A hollow rod, 14 outside, slides up and down through a guide on a floor lamp. At its lower end we need a piece that stops it from being pulled out upward and holds a soft bushing for the cord.

Count from the rod's end face. The rod is tapped M12x1, 15 deep. The guide's bore is 14.5 and its underside is solid out to a radius of 9.8. People will carry the lamp by this rod, so allow 150 N with a jerk.

The bushing pushes in from below. Its shank is 9.9 across and 5.7 long, with a barb of 10.8 whose catching edge lies 4.2 from its flange. The flange is 13 across. A flat cord, 6.5 x 3.7, goes through everything and must meet no sharp edge. Dry rooms, 20,000 a year.

It is a hollow screw with a collar, so I turn it from free-cutting steel bar.

The collar is 18.5 across and 8.5 long. Inside its 1 mm edge radius it puts a flat ring 1 mm wide on the guide, beyond the 14.5 bore. At 150 N that is about 3 MPa, so a larger collar would gain nothing.

The spigot is 13.5 long, which stays 1.5 short of the rod's thread end, so the collar seats on the rod. A relief 1.5 wide ends the thread there, and thread locker keeps it in.

From below, a 10 mm seat takes the bushing's shank. A groove, 11 across, runs from 4 to 6 deep: the barb snaps in behind its edge with 0.2 to spare, and the 8 mm bore beyond leaves a floor under the tip. The bore clears the 6.5 cord, and its upper mouth has a 0.4 chamfer for the cord's sake. Outside it is painted, with the thread masked.

The part in CadQuery (millimetres):

```python
"""Rod stop. The threaded end is on z = 0."""

import cadquery as cq

ROOT_DEPTH, UNDERCUT_W = 0.7, 1.5  # relief at the end of a cut thread
MOUTH = 0.4
ROD_THREAD = 12
STOP_D, STOP_L = 18.5, 8.5
STOP_SPIGOT_L, STOP_BORE = 13.5, 8
BUSHING_D = 10
BUSHING_SEAT_L = 6
GROOVE_D = 11
GROOVE_W = 2


def threaded_end(d, length, tip=0):
    """Corners of a 1 mm pitch thread, from the chamfer at its tip to the relief at its shoulder."""
    r, root, end = d / 2, d / 2 - ROOT_DEPTH, tip + length
    return (root, tip), (r, tip + ROOT_DEPTH), (r, end - UNDERCUT_W), (root, end - UNDERCUT_W), (root, end)


r, bore, seat, end = STOP_D / 2, STOP_BORE / 2, BUSHING_D / 2, STOP_SPIGOT_L + STOP_L
groove, floor = GROOVE_D / 2, end - BUSHING_SEAT_L
inside = (seat, end), (seat, floor + GROOVE_W), (groove, floor + GROOVE_W), (groove, floor), (bore, floor), (bore, MOUTH), (bore + MOUTH, 0)
stop = (
    cq.Workplane("XZ")
    .polyline([*threaded_end(ROD_THREAD, STOP_SPIGOT_L), (r, STOP_SPIGOT_L), (r, end), *inside])
    .close()
    .revolve(360, (0, 0, 0), (0, 1, 0))
    .edges("%CIRCLE")
    .edges(cq.selectors.RadiusNthSelector(-1))
    .fillet(1)
)

result = stop
```
